- Guards the leads that rise from a robot's middle plate to its deck, across an open slot in the body.
- Heights are from the plate's top; everything centres on one upright axis.
- At the foot, a bushing's flange, 39 mm across and 1.6 mm high, stands on the plate.
- Two thin covers have 50.6 mm holes, at heights 40 to 43 and 65 to 68.
- The deck's underside is at 80, with a 40 mm opening.
- Inside run five leads of 4 mm and four thin light wires. The light wires leave at height 74, half to the front and half to the rear.
- It should need no fixing of its own, and comes free when the deck is lifted.
- Quantity: ten a year.

The neighbours already hold a tube in place: the covers' holes locate it sideways, and plate and deck trap it between them. So it has no flange and no screws.

It is 50 mm outside and 44 mm inside, which goes over the 39 mm bushing and leaves the five leads loose enough to draw through. The length is 79.2 mm, which leaves 0.8 mm of play, so that the deck rests on its pillars and not on this piece. A play of 0.3 mm would be too little: a print of this length strays by about 0.3 mm, and paint on its ends adds some 0.1 mm, so a long one would reach 80.1 mm and touch the deck. At 79.2 mm the longest is about 79.6 mm, and the shortest still reaches through both covers.

Two notches, 22 mm wide, are cut down from the top edge to height 67, one in front and one behind. The light wires leave through them above the upper cover, and lift out with the deck. Printed PA12 makes tube and notches in one step, with 3 mm walls, painted black.

The model, in CadQuery:

```python
"""Cable trunk."""

import cadquery as cq

WALL = 3
RING_Z = 266
DECK_Z = 290
COVER_T = 3
PLATE_T = 6
MID_Z = 197
MID_T = 4
MID_TOP = MID_Z + MID_T
TOP_Z = DECK_Z - COVER_T - PLATE_T
TRUNK_D = 50


def tube(outer, bore, length):
    return cq.Workplane("XY").circle(outer / 2).circle(bore / 2).extrude(length)


trunk = tube(TRUNK_D, TRUNK_D - 2 * WALL, TOP_Z - MID_TOP - 0.8)  # clear of the deck, though the print strays by 0.3 and paint adds 0.1
notches = (  # notches for the light ring's leads
    cq.Workplane("XY")
    .workplane(offset=RING_Z + COVER_T - MID_TOP - 1)
    .rect(22, 2 * TRUNK_D)
    .extrude(20)
)

result = trunk.cut(notches)
```
